A scrubbing robot drags its brush deck on two pairs of parallel links. We need the part from which one pair hangs. Take z up from the floor and y rearward from the pivots.
- The underside of the 5 mm steel chassis plate is at z = 212.
- Two pivots lie one above the other at y = 0, z = 149 and z = 199. Each is an M8 screw across the part, with its nut behind.
- The links lie flat beside the part and run rearward. They are 8 mm thick, stand 1.4 mm off its face and have eyes of 11 mm radius round the pivots. Beside the part, the chassis plate is slotted from y = 0 rearward to let them rise.
- If the deck catches while the drives push at their peak, the lower link pulls rearward with 1.7 kN and the upper one pushes forward with 1.3 kN.
- The place is wet with detergent.
- 600 pieces a year.

The two link forces leave a moment that grows toward the chassis: 1700 × 63 − 1300 × 13 = 90,000 N mm at its underside. So the plate is a taper. It is 28 mm wide at the foot, just enough round the lower pivot, and 58 mm at the top. At 5 mm thick the upper edge has 5 × 58² / 6 = 2800 mm³, and the stress is 32 MPa. In bending, the upper pivot hole is the weakest place: about 45 mm of width remain, and 1700 × 50 = 85,000 N mm on 1690 mm³ give 50 MPa. The links also pull up to 8 mm beside the plate's middle and twist it between the pivots, with 1700 × 8 = 13,600 N mm. At the lower pivot hole, where 25 mm of width remain, that makes 3 × 13,600 / (25 × 5²) = 65 MPa of shear. Even if both met in one spot, √(50² + 3 × 65²) = 123 MPa is little more than half of the 235 MPa at which S235 yields.

The extra width goes forward only. The rear edge stays straight, 14 mm behind the pivots, and keeps out of the deck's way. S235 is ample and welds to the chassis along the square top edge, so the piece needs no bend and no screws. On the links' side the fillet must stop 12 mm ahead of the pivots: the upper link's eye turns only 2 mm under the chassis plate and would rub on it. It is laser cut, and the two 8.1 mm holes are drilled for a close fit on the M8 threads. Powder coating follows welding, with both holes plugged: a coat of 0.07 mm would narrow them to 7.96 mm, too tight for the screws. The lower corners are rounded to 12 mm.

CAD program (FreeCAD, mm):

```python
"""Deck hanger. Here x is the height above the floor, y points forward from the pivots, and z runs across the plate."""

import FreeCAD as App
import Part
from FreeCAD import Vector

CHASSIS_Z, CHASSIS_T = 212, 5

PIVOT_HOLE = 8.1
DECK_PIVOT_Z = (149, 199)

low = DECK_PIVOT_Z[0] - 14
points = [(low, -14), (CHASSIS_Z, -14), (CHASSIS_Z, 44), (low, 14)]
outline = Part.makePolygon([Vector(x, y, -CHASSIS_T) for x, y in points + points[:1]])
plate = Part.Face(outline).extrude(Vector(0, 0, CHASSIS_T))

corners = [
    e for e in plate.Edges
    if abs(e.CenterOfMass.x - low) < 1e-4 and abs(e.CenterOfMass.z + CHASSIS_T / 2) < 1e-4
]
plate = plate.makeFillet(12, corners)

holes = [Part.makeCylinder(PIVOT_HOLE / 2, CHASSIS_T + 2, Vector(z, 0, -CHASSIS_T - 1)) for z in DECK_PIVOT_Z]
result = plate.cut(holes)
Part.show(result)
```
